An aluminium piston is held on its steel rod by this bolt, which must also keep air at 0.6 MPa from leaking through the joint, and must stay tight under a pull of up to 435 N that comes and goes once a second. From the face under its head, it passes a 2 mm aluminium web with a 5.5 mm hole, then a 5.5 mm counterbore in the rod down to 7 mm, then M5 thread down to 14.5 mm; the head lies in a 9 mm bore, 3.7 mm deep, with a 6.5 × 1.5 O-ring, and free room ends 5.6 mm behind that face. A fitter tightens it to 3 N m with a hexagon key, the seats may settle by some 7 µm, the air can be moist, and 1,500 are used a year.

Settling is the danger in such a short joint, so the bolt is made to stretch. A waist 4 mm thick and 7 mm long lies free in the web and counterbore. At 3 N m the preload is about 3/(0.2 × 0.005) = 3 kN. The whole joint then gives an estimated 18 µm, so 7 µm of settling leaves 3 × 11/18 = 1.8 kN, four times the pull.

The waist carries 3,000/12.6 = 239 MPa, or about 315 MPa with the tightening torsion. The 303 bar is therefore cold-drawn, with a yield of at least 350 MPa. It also resists moist air and turns well.

The head is 8.9 mm across and 5 mm thick. Its groove, 1.85 mm wide, holds the O-ring against the piston's bore. The 4 mm hexagon socket is drilled deeper than its flats, to give the broach room for chips. The thread ends 13 mm from the head, with over 5 mm engaged.

The part in build123d (millimetres):

```python
"""Piston bolt."""

import math
from build123d import *

M5 = (5, 0.8, 4.2)
DRILL_POINT = 140
BREAK = 0.3
GLAND_DEPTH = 1.2
GLAND_W = 1.85
HEAD_BORE_D = 9
HEAD_D, HEAD_H, HEAD_GLAND_Z = HEAD_BORE_D - 0.1, 5, 0.9
SHANK_L, SHANK_TIP = 13, 0.6
WAIST_D, WAIST_L = 4, 7  # stretches, so that the preload outlasts the settling of the seats
SOCKET_AF, SOCKET_DEPTH, PILOT_D, PILOT_DEPTH = 4, 2.5, 4.1, 3.1  # for a 4 mm hexagon key


def point_length(d):
    """Length of a drill's point."""
    return d / 2 / math.tan(math.radians(DRILL_POINT / 2))


def half_section(*points):
    """A section to revolve about z, from (radius, z) corners."""
    with BuildSketch(Plane.XZ) as section:
        with BuildLine():
            Polyline(*points, close=True)
        make_face()
    return section.sketch


head, shank, gland = HEAD_D / 2, M5[0] / 2, HEAD_BORE_D / 2 - GLAND_DEPTH
with BuildPart() as bolt:
    revolve(half_section((0, -SHANK_L), (shank - SHANK_TIP, -SHANK_L), (shank, SHANK_TIP - SHANK_L), (shank, -WAIST_L),
                         (WAIST_D / 2, -WAIST_L), (WAIST_D / 2, 0), (head - BREAK, 0), (head, BREAK),
                         (head, HEAD_GLAND_Z), (gland, HEAD_GLAND_Z), (gland, HEAD_GLAND_Z + GLAND_W), (head, HEAD_GLAND_Z + GLAND_W),
                         (head, HEAD_H - BREAK), (head - BREAK, HEAD_H), (0, HEAD_H)), Axis.Z)
    # Countersunk hexagon socket, with chip room under it
    with BuildSketch(Plane.XY.offset(HEAD_H)):
        RegularPolygon(SOCKET_AF / 2, 6, major_radius=False)
    extrude(amount=-SOCKET_DEPTH, mode=Mode.SUBTRACT)
    revolve(half_section((0, HEAD_H), (PILOT_D / 2 + BREAK, HEAD_H), (PILOT_D / 2, HEAD_H - BREAK), (PILOT_D / 2, HEAD_H - PILOT_DEPTH),
                         (0, HEAD_H - PILOT_DEPTH - point_length(PILOT_D))), Axis.Z, mode=Mode.SUBTRACT)

result = bolt.part
```
